A sealed plastic camera head must lose 1.8 W from its module without a fan. Design the part that takes this heat to the head's back shell. 60 a year.

Datum: middle of the module's flat rear shield, 26 × 26 mm; distances run backward from it.

- A soft pad on the shield is 1.2 mm thick when squeezed.
- Two posts for 2.2 mm screws end at 1.2 mm, 7 mm to one side, 23.5 mm above and below. They are driven from behind.
- The back shell has two flat lands at 45°, their middles at 32 mm back and 26.8 mm above and below. Pads of 38 × 12 mm, 1.5 mm thick when squeezed, lie on them.
- A motor fills the middle from 3 mm back, up to 18.5 mm above and below.
- The cavity is a sphere of 42 mm radius, centred 8.5 mm back, cut flat 27 mm to each side. From 19 to 23 mm back, the rim of the shells' seam narrows it to 37.8 mm radius, to 24.5 mm at the flats, and to 32 mm above and below at its two screws.

The motor sits between the heat and its way out, so the spreader goes round it as a U. Its base is 40 × 62 mm and lies on the module's pad. Two wings run back 24.5 mm, and their ends lean in at 45° as flaps, 15 mm long, parallel to the lands.

I use 1.2 mm 5052 sheet, which folds well and conducts about 138 W/m·K. If each side carries 0.9 W along 50 mm of a 48 mm² section, it loses 0.9 × 0.05/(138 × 48 × 10⁻⁶) = 7 K. Mild steel would lose about 19 K.

The wings stand 11 mm clear of the motor and fit inside the sphere. Their corners pass the seam's rim with 0.9 mm to spare. Black anodising lets them radiate to the shell as well.

The flaps cover the two screws as seen from behind. Each therefore has a notch, 5 mm wide and 9 mm deep, for screw and driver. Laser cutting and folding need no special tools.

The part in FreeCAD (millimetres):

```python
"""Heat spreader. z = 0 is the base's front face, 1.2 mm behind the brief's datum; z runs backward and y up."""

import math
import FreeCAD as App
import Part
from FreeCAD import Vector

CLEAR = {2.2: 2.5, 3: 3.4, 4: 4.5, 6: 6.6, 8: 9}
SHEET, SHEET_R = 1.2, 1.5
SPREADER_W = 40
SPREADER_H = 62
SPREADER_WING = 24.5
SPREADER_SCREW = (7, 23.5)
FLAP_L, FLAP_ANGLE, FLAP_NOTCH = 15, 45, (5, 9)  # the wings' ends lean in, and are notched for the screws' driver


def polar(r, angle):
    return r * math.cos(math.radians(angle)), r * math.sin(math.radians(angle))


def fillet_bends(shape, corners, radius):
    """Round the edges along x at these (y, z) corners, on both wings."""
    edges = [
        e for e in shape.Edges
        if any((Vector(e.CenterOfMass.x, abs(e.CenterOfMass.y), e.CenterOfMass.z) - Vector(0, y, z)).Length < 0.01
               for y, z in corners)
    ]
    return shape.makeFillet(radius, edges)


SPREADER_SCREWS = [(SPREADER_SCREW[0], side * SPREADER_SCREW[1]) for side in (1, -1)]


def flap(side):
    """The outer face of a wing's flap, in the spreader's frame: x across it, y from the knee to its tip."""
    rise, inward = polar(1, FLAP_ANGLE)
    rotation = App.Rotation(Vector(-side, 0, 0), Vector(0, -side * inward, rise), Vector(0, side * rise, inward), "ZXY")
    return App.Placement(Vector(0, side * SPREADER_H / 2, SPREADER_WING), rotation)


# Takes the camera module's heat through a pad. Its flaps pass it through two more pads into the head's back, and its black wings radiate the rest
wing, shift = SPREADER_H / 2, SHEET * math.tan(math.radians(FLAP_ANGLE / 2))
rise, inward = polar(1, FLAP_ANGLE)
tip = (wing - FLAP_L * inward, SPREADER_WING + FLAP_L * rise)
outside = [(wing, 0), (wing, SPREADER_WING)]
inside = [(wing - SHEET, SPREADER_WING - shift), (wing - SHEET, SHEET)]
half = [*outside, tip, (tip[0] - SHEET * rise, tip[1] - SHEET * inward), *inside]

points = [Vector(-SPREADER_W / 2, y, z) for y, z in [*half, *((-y, z) for y, z in half[::-1])]]
section = Part.Face(Part.makePolygon(points + points[:1]))
spreader = section.extrude(Vector(SPREADER_W, 0, 0))
spreader = fillet_bends(spreader, inside, SHEET_R)
spreader = fillet_bends(spreader, outside, SHEET_R + SHEET)

cuts = [Part.makeCylinder(CLEAR[2.2] / 2, 3 * SHEET, Vector(-x, y, -SHEET)) for x, y in SPREADER_SCREWS]
for side in (1, -1):
    x, r, z = side * SPREADER_SCREW[0], FLAP_NOTCH[0] / 2, -2 * SHEET
    bottom, top = FLAP_L - FLAP_NOTCH[1], FLAP_L + FLAP_NOTCH[1]
    start, end = Vector(x - r, bottom + r, z), Vector(x + r, bottom + r, z)
    arc = Part.Arc(start, Vector(x, bottom, z), end).toShape()
    lines = Part.makePolygon([end, Vector(x + r, top, z), Vector(x - r, top, z), start])
    notch = Part.Face(Part.Wire([arc, *lines.Edges])).extrude(Vector(0, 0, 3 * SHEET))
    cuts.append(notch.transformed(flap(side).toMatrix()))

result = spreader.cut(cuts).removeSplitter()
Part.show(result)
```
